The cargo ring hangs on a lever, and this is that lever. Ten a year.

Measure from its pivot, a 15 mm shaft that must turn with it. The ring, of 12 mm bar, hangs 26 mm along. The bar rests on the lever's upper face, at most 9 mm up. A 15 mm latch shaft, with its axis 110 mm along and 23.5 mm down, holds up the tip. When the latch turns 60 degrees, it clears everything up to 3 mm past its axis, and the lever drops.

The space between the bearing flanges is 13 mm. Two 6 mm stop pins, at (43.7, 10.1) and (-13.8, -30.9), must allow 1.5 degrees above shut and 80 degrees below. A proximity switch looks at the lever's flank, 70 mm along and 2 mm up.

The proof pull is 5.9 kN. The crew pushes the lever shut against the sprung latch. Outdoors, dry.

The proof pull puts 5,886 x 26 / 110 = 1.4 kN on the tip and bends the lever with 117 N m under the ring. The bar there is 22 mm deep and 12 mm thick, so the stress is 121 MPa. Steel 42CrMo4 carries that, and its tip can be hardened where it slides on the latch.

The outline is cut by laser from 12 mm plate, which leaves 0.5 mm at each bearing flange. The underside is 16 mm below the pivot, exactly on top of the latch shaft. The upper face is at 6 mm, where the upper stop meets it at 1.5 degrees.

The tip reaches 2 mm past the latch's axis, so it drops with 1 mm to spare. Its end leans back by 7 mm: pushed up, this slope turns the latch aside.

The hub has a radius of 16 mm round a reamed bore, and a 5 mm hole across it takes a spring pin through the shaft.

CAD program (CadQuery, mm):

```python
"""Hook. The origin is in line with the ring, at the pivot's height and 26 mm along from it; x runs toward the tip and y is up."""

import cadquery as cq

HOOK_T, HOOK_HUB, HOOK_SEAT, HOOK_BITE, HOOK_RAMP = 12, 16, 6, 2, 7  # the tip reaches so far past the latch's axis, and its end leans back so far
AXLE_X = -26
AXLE_D = 15
LATCH_X = 84
KEY_D = 5
AXLE = (AXLE_X, 0, 0)

tip = LATCH_X + HOOK_BITE
arm = (
    cq.Workplane("XY")
    .polyline([(AXLE_X, -HOOK_HUB), (tip, -HOOK_HUB), (tip - HOOK_RAMP, HOOK_SEAT), (AXLE_X, HOOK_SEAT)])
    .close()
    .extrude(HOOK_T / 2, both=True)
)
hook = (
    cq.Workplane("XY", origin=AXLE)
    .circle(HOOK_HUB)
    .extrude(HOOK_T / 2, both=True)
    .union(arm)
    .edges("|Z")
    .filter(lambda e: e.Center().y > -HOOK_HUB + 1 and e.Center().x > AXLE_X)
    .fillet(3)
)
bore = cq.Workplane("XY", origin=AXLE).circle(AXLE_D / 2).extrude(HOOK_T, both=True)
pin = cq.Workplane("XZ", origin=AXLE).circle(KEY_D / 2).extrude(2 * HOOK_HUB, both=True)  # spring pin

result = hook.cut(bore).cut(pin)
```
